Two 7 mm leads leave a motor through a flat pad on its side, and this part covers and protects that exit against coolant. Taking the part's middle on the pad as datum, M3 threads lie 5.5 forward and 7.5 behind, 13.7 to each side; the pad is at least 35.6 wide, and its window, 11 long and 17 wide, is centred 5.5 behind. A 1 mm rubber gasket, 26 long and 31.2 wide, lies between and must be squeezed to 0.8. The leads run forward, 11 apart and 5.25 above the gasket. Around them sit a rubber sealing block, 6 long, 20.6 wide at the gasket, 19.5 wide at its top and 10.8 high when free, and behind it a pair of clamping jaws, together 4.6 long, 19.2 wide and 10.5 high, which this part must press shut. Nothing may stand more than 16 mm off the pad. We need 20,000 a year.

The box has to squeeze rubber and grip two sheaths, so it needs to be stiff, and its pocket must fit the block and the jaws closely. Die-cast A380 gives that at 20,000 a year with only holes left to drill.

It is 26 x 35 mm and 12.5 high, and on its rails it stands 13.3 off the pad. The pocket is 10.5 deep: the free block is 0.3 higher and seals when the screws go down, while the jaws just close. The front part of the pocket, 20.6 mm wide, holds block and jaws; the rear is 18.6 mm wide. The front wall is 2 mm, with 7.5 mm holes for the leads.

Two rails, 0.8 high and 1.6 wide, stand on the pad beside the gasket. They set its squeeze whatever the screw torque. The screw heads sit at 8.8 mm in recesses that run out at the sides, so they stay below the top and water drains off.

CAD program (CadQuery, mm):

```python
"""Cable box."""

import math
import cadquery as cq

CAST_DRAFT = 1.5
BOX = (26, 35, 12.5)  # along the motor, across, high
BOX_BEVEL = (5, 2.5)
BOX_ROOM = (22, 20.6, 10.5)
BOX_SCREWS = ((5.5, -7.5), (-13.7, 13.7))
BOX_SCREW_SEAT = 8.8
GASKET_T = 1
GASKET_SQUEEZE = 0.2
RAIL_W = 1.6  # the box stands on two rails, which set its gasket's squeeze
LEAD_D = 7
LEAD_HOLE_D = LEAD_D + 0.5
LEAD_PITCH = 11
LEAD_H = BOX_ROOM[2] / 2
CLAMP_T = 6
CLAMP_X = BOX_ROOM[0] / 2 - 0.6 - CLAMP_T  # its rear face
JAW = (4.6, 19.2)  # along the leads, across


def lean(depth, angle):
    return depth * math.tan(math.radians(angle))


def rounded_block(length, width, high, draft, x=0):
    profile = cq.Sketch().rect(length, width).vertices().fillet(1)
    return cq.Workplane("XY", origin=(x, 0, 0)).placeSketch(profile).extrude(high, taper=draft)


def box_screws():
    return [(along, across) for along in BOX_SCREWS[0] for across in BOX_SCREWS[1]]


def box_room():
    room = rounded_block(BOX_ROOM[0] - 3, BOX_ROOM[1] - 2, BOX_ROOM[2], 3, x=-1.5)
    # the wider part holds clamp and jaws
    wide = rounded_block(CLAMP_T + JAW[0] + 1.6, BOX_ROOM[1], BOX_ROOM[2], 3, x=CLAMP_X + (CLAMP_T - JAW[0] - 0.4) / 2)
    return room.union(wide)


def box_casting():
    """x runs forward along the motor, z away from it; z = 0 lies on the squeezed gasket, 0.8 above the pad."""
    (length, width, high), (across, down) = BOX, BOX_BEVEL
    shoulder = width / 2 - lean(high - down, CAST_DRAFT)
    casting = rounded_block(length, width, high, CAST_DRAFT)
    for side in (-1, 1):
        bevel = (
            cq.Workplane("YZ")
            .polyline([(side * (shoulder + across), high - 2 * down), (side * (shoulder - across), high), (side * width, high)])
            .close()
            .extrude(length, both=True)
        )
        casting = casting.cut(bevel)
    rails = (
        cq.Workplane("XY", origin=(0, 0, GASKET_SQUEEZE - GASKET_T))
        .pushPoints([(0, (width - RAIL_W) / 2), (0, (RAIL_W - width) / 2)])
        .box(length - 2, RAIL_W, GASKET_T - GASKET_SQUEEZE, centered=(True, True, False))
    )
    recesses = (  # the screw heads' recesses run out at the sides
        cq.Workplane("XY", origin=(0, 0, high))
        .pushPoints([(x, y + math.copysign(3, y)) for x, y in box_screws()])
        .slot2D(6 + 6.3, 6.3, 90)
        .extrude(BOX_SCREW_SEAT - high, taper=4)
    )
    return casting.union(rails).cut(box_room()).cut(recesses)


result = (
    box_casting()
    .copyWorkplane(cq.Workplane("XY", origin=(0, 0, BOX[2])))
    .pushPoints(box_screws())
    .hole(2 * 1.7)
    .copyWorkplane(cq.Workplane("YZ", origin=(BOX[0] / 2, 0, 0)))
    .pushPoints([(side * LEAD_PITCH / 2, LEAD_H) for side in (-1, 1)])
    .hole(LEAD_HOLE_D, 4)
)
```
